The two uprights of a forklift mast, 336 mm apart over their outer faces with rear flanges 34 mm wide, need a tie at their upper ends that also carries a navigation lidar of under 3 kg with its plate. Taking the uprights' rear faces and the mast's middle as datum, the lidar plate stands on four spacers held by M6 screws, 105 mm either side and 18 and 62 mm behind. The carriage is lowered into the mast from above and fills the space between the uprights, and the lift cylinder follows with a chain sheave and a cable pulley that reach 24 mm behind the datum within 80 mm of the middle, so both ways must stay open. A swaying load pushes the uprights sideways with some 500 N; one tie per truck, 100 a year.

Since the mast must stay open from above, the tie can't cross between the uprights. It sits wholly behind them and is welded to their rear flanges, as a flat U cut by laser from 20 mm S355 plate.

The two arms start 85 mm from the middle and run out to the uprights' outer faces. Between them the plate is cut back by 30 mm, so sheave and pulley pass with 6 mm to spare. Behind the cut a bridge 50 mm deep and 20 mm thick remains. It passes the 500 N from one upright to the other; as its middle lies 55 mm behind their faces, this bends it with 500 × 55 over 20 × 50² / 6, or 3 MPa.

Four M6 threads go right through for the lidar's screws. The front pair falls in the arms and the rear pair in the bridge's ends, so the lidar's plate needs no further bracket. The left rear corner is cut off at a slant.

The part in CadQuery (millimetres):

```python
"""Top tie. x counts from the mast's middle and z from the tie's underside; the uprights' rear faces lie at y = -80, and -y points to the rear."""

import cadquery as cq

EDGE_BREAK = 0.3  # on the cut edges, which a hand meets
MAST_HALF = 168
MAST_BACK = -80
TIE_T = 20
LIDAR_Y = -120
LIDAR_POSTS = [(x * 105, y * 22) for x in (-1, 1) for y in (-1, 1)]

tie = (
    cq.Workplane("XY")
    .polyline([
        (-MAST_HALF, MAST_BACK),
        (-MAST_HALF, -105),
        (-125, -160),
        (MAST_HALF, -160),
        (MAST_HALF, MAST_BACK),
        (85, MAST_BACK),
        (85, -110),
        (-85, -110),
        (-85, MAST_BACK),
    ])
    .close()
    .extrude(TIE_T)
)

# Rounded corners: the inner ones and the left shoulder, then the rear ones
tie = tie.edges("|Z").edges(cq.selectors.BoxSelector((-MAST_HALF - 1, -111, 0), (86, -104, TIE_T))).fillet(10)
tie = tie.edges("|Z").edges("<Y").fillet(15)

# Chamfers the cut edges on both faces
tie = tie.faces("|Z").edges().chamfer(EDGE_BREAK)

# Holes right through for the lidar's posts
tie = tie.cut(
    cq.Workplane("XY", origin=(0, LIDAR_Y, 0))
    .pushPoints(LIDAR_POSTS)
    .circle(6 / 2)
    .extrude(TIE_T)
)

result = tie
```
